Needed: an end fitting for the ceramic core of a 12 kV, 40 A fuse link, one shape for both ends, 60,000 a year. It joins the link's end cap to three silver strips.

Sizes are from the core's end face and axis.

- Core: 23.3 mm across its ribs for 14.8 mm, then larger, with a 0.8 mm end chamfer and 11.8 mm bore.
- Strips: 2.4 × 0.1 mm, joined on a 26 mm diameter, 6 to 14 mm from the end face.
- End cap: three copper tabs, 8 mm wide, lie flat 1.2 mm outside the end face, from 8.5 mm radius outward.
- One end: a striker housing's 11.08 mm knurled neck is held, its 10.4 mm tail passes through, and its 16 mm shoulder presses inward with about 100 N.
- Other end: sand and a 6.3 mm coil pass through; the coil connects.
- Surroundings: sealed dry sand, 180 °C.

This fitting carries 40 A, is welded to strips and tabs, and grips a neck. Copper conducts well and draws easily. It stays bare in sealed dry sand.

I draw it as a cup from 1.2 mm sheet. Turned from 26 mm bar, most of the copper would become chips.

The strips set the outside at 26 mm and the core sets the inside. A 23.6 mm bore leaves 0.15 mm a side for ceramic cement, and 1.2 mm of wall. The wall's section is π × 24.8 × 1.2 = 93 mm², so it carries only 0.4 A/mm².

The cup is 14 mm deep inside, so its mouth stops 0.8 mm short of the core's shoulder and the floor can seat. The core's end then backs the floor against the housing's thrust.

The 11 mm hole grips the neck by 0.08 mm on diameter, passes the tail, and at the other end admits coil and sand. Pierced after drawing, it keeps its size.

CAD program (build123d, mm):

```python
"""Striker collar."""

from build123d import *

collar_t = 1.2
collar_l = 14
collar_hole = 11
wind_r = 13


def half_section(*corners):
    """A sketch to revolve about z, through corners (r, z) or (r, z, fillet)."""
    with BuildSketch() as sketch:
        Polygon(*[c[:2] for c in corners], align=None)
        for r, z, size in [c for c in corners if len(c) == 3]:
            fillet(sketch.vertices().sort_by_distance((r, z, 0))[0], size)
    return Plane.XZ * sketch.sketch


def collar_cup():
    bore = wind_r - collar_t
    with BuildPart() as cup:
        revolve(half_section((0, collar_t), (wind_r, collar_t, 2 * collar_t), (wind_r, -collar_l),
                             (bore, -collar_l), (bore, 0, collar_t), (0, 0)), Axis.Z)
    return cup.part


with BuildPart() as collar:
    add(collar_cup())
    Hole(collar_hole / 2)

result = collar.part
```
